Please draw the lid that closes the top of a robot's shoulder housing. Datum is the housing's axis and its flat rim, x toward the side branch.

The rim's outline is drawn taut round two circles: Ø240 on the axis, and Ø116 centred at x = 76. A 1.78 mm rubber cord lies in a groove in the rim, 4.5 mm inside the edge. The rim has four M5 threads, at (121, 0), (0, 107), (−107, 0) and (0, −107), for screws 16 mm long with bonded seals of Ø10 × 1.

Inside, wires arch 12 mm above the rim, as far back as (−99, 24). Earth screws stand 8 mm above it at (−67, −74) and (26, 96).

It takes knocks but no working load. Nothing may catch a sleeve. It is opened for service; IP54, 200 a year.

The lid is a hollow, rounded cap with deep screw wells. Milling it from a 254 × 240 × 50 mm block would turn most of the metal into chips, and a die-casting tool is too much for 200 a year, so it is sand-cast in A356. Only the seat is faced and the screw wells are drilled and counterbored.

The side wall is 9 mm thick at the seat, with the cord in its middle, and leans 1.5° so that the pattern draws. The roof is 5 mm thick. It is 50 mm high over the branch, then slopes at 13° to about 16 mm at the back; over the rearmost wire that still leaves over 3 mm.

Each screw stands on 4 mm of metal at the bottom of a Ø10.4 well. All four are therefore the same length in spite of the slope, their heads lie below the surface, and the bonded seals are centred by the wells. The top edge is rounded to 4 mm.

CAD program (CadQuery, mm):

```python
"""J1 lid."""

import math
import cadquery as cq

BONDED = {3: (3.6, 7.5, 1), 4: (4.9, 8.6, 1), 5: (5.7, 10, 1)}  # bonded seals: a steel ring with a nitrile lip
CLEAR = {2.5: 2.9, 3: 3.4, 4: 4.5, 5: 5.5, 6: 6.6, 8: 9, 10: 11, 12: 13.5}

d = 240
wall = 9
lid_m = 5
lid_inset = 13
length = 375  # to the top of the lid
lid_seam = 325
lid_round = 4
circles = ((0, 0, 120), (76, 0, 58))  # x, y, radius: the lid's outline is drawn taut round them
RIDGE_X = 28
LID_SLOPE = 13
STOCK = 2  # left on the castings' machined faces
CAST_R = 4  # in the castings' inside corners
LID_T = 5
LID_GRIP = 4
LID_DRAFT = 1.5

height = length - lid_seam


def polar(r, angle):
    return r * math.cos(math.radians(angle)), r * math.sin(math.radians(angle))


def lid_outline(z, inset=0):
    """The section of a housing at its lid end."""
    (x0, _, r0), (x1, _, r1) = circles
    normal = math.degrees(math.acos((r0 - r1) / (x1 - x0)))
    (u0, v0), (u1, v1) = polar(r0 - inset, normal), polar(r1 - inset, normal)
    return (
        cq.Workplane("XY", origin=(0, 0, z))
        .moveTo(x0 + u0, v0)
        .threePointArc((x0 - r0 + inset, 0), (x0 + u0, -v0))
        .lineTo(x1 + u1, -v1)
        .threePointArc((x1 + r1 - inset, 0), (x1 + u1, v1))
        .close()
        .val()
    )


def lid_prism(inset, low, high):
    """The lid's outline between two levels, drafted from its seat at z = 0."""
    lean = math.tan(math.radians(LID_DRAFT))
    return cq.Workplane(obj=cq.Solid.makeLoft([lid_outline(z, inset + z * lean) for z in (low, high)], True))


def above_roof(drop=0):
    """The space over the sloping top of a round lid."""
    u, v = polar(1, LID_SLOPE)
    roof = cq.Plane(origin=(RIDGE_X, 0, height - drop), xDir=(u, 0, v), normal=(-v, 0, u))
    return cq.Workplane(roof).rect(600, 600).extrude(100)


def round_crown(body, r):
    """Rounds the edges round the top of a lid, but not its ridge."""
    return body.faces().filter(lambda f: f.normalAt().z > 0.9).edges("not |Y").fillet(r)


r = d / 2
right = max(x + size for x, _, size in circles) - lid_inset
lid_screws = [(right, 0), (0, r - lid_inset), (lid_inset - r, 0), (0, lid_inset - r)]

# bosses at the lid's seat; each runs out into the wall
width = 2 * lid_m + 5
out = r - lid_inset / 2
lid_bosses = (
    cq.Workplane("XY", origin=(0, 0, -STOCK))
    .pushPoints([(right + lid_inset / 2, 0), (-out, 0)])
    .slot2D(lid_inset + width, width)
    .pushPoints([(0, out), (0, -out)])
    .slot2D(lid_inset + width, width, 90)
    .extrude(height + STOCK, taper=-LID_DRAFT)
)

lid_body = round_crown(lid_prism(0, 0, height).cut(above_roof()), lid_round)

lid_room = round_crown(lid_prism(wall, -STOCK, height - LID_T).cut(above_roof(LID_T)), CAST_R - 1)
lid_room = lid_room.cut(lid_bosses)

screw_heads = (
    cq.Workplane("XY", origin=(0, 0, LID_GRIP))
    .pushPoints(lid_screws)
    .circle((BONDED[lid_m][1] + 0.4) / 2)
    .extrude(height - LID_GRIP)
)
screws = cq.Workplane("XY").pushPoints(lid_screws).circle(CLEAR[lid_m] / 2).extrude(LID_GRIP)

result = lid_body.cut(lid_room).cut(screw_heads).cut(screws)
```
